A ball screw's 20 mm journal needs a running surface for an oil seal, and the same piece must pass the locknut's clamping force to the bearings. Datum: rear face of the last bearing's inner ring, which is 28.6 mm across.

The seal is a 28 x 38 x 7 mm FKM lip seal whose lip touches 7 mm behind the datum. The M20 x 1 locknut follows the sleeve. It is secured by two radial M4 screws, 6 mm behind its front face, which must be reached from the side; the bearing block's rim hides everything up to 17 mm behind the datum. The locknut clamps with about 10 kN, and a pulling load adds up to 11.7 kN. Speed is 3,000 rpm, in grease, at up to 90 °C. 400 a year.

The length comes from the locking screws. An M4 hole 6 mm into the locknut starts 4 mm behind the sleeve, and the rim ends at 17 mm, so 13 mm would only just bring it level. I make the sleeve 14 mm, which clears it by 1 mm and leaves the lip near the middle of the track.

Outside it is 28 mm for the seal, which also keeps it within the bearing's inner ring. The bore is 20.05 mm, so it slides over the journal by hand. Inside the 0.5 mm chamfers each face has about 225 mm², so 21.7 kN presses it to 97 MPa.

The lip runs at π × 0.028 × 50 = 4.4 m/s and would wear a groove in soft steel. So the sleeve is turned from 42CrMo4, hardened, then ground on the track, in the bore and on both faces. Faces out of parallel would bend the screw when the locknut is tightened.

The part in CadQuery (millimetres):

```python
"""Seal sleeve."""

import cadquery as cq

EDGE = 0.5
SLIP = 0.05
JOURNAL_D = 20
SLEEVE_D = 28
SLEEVE_L = 14

SLEEVE_BORE = JOURNAL_D + SLIP

sleeve = (
    cq.Workplane("XY")
    .circle(SLEEVE_D / 2)
    .circle(SLEEVE_BORE / 2)
    .extrude(SLEEVE_L)
    .edges("%CIRCLE")
    .chamfer(EDGE)
)

result = sleeve
```
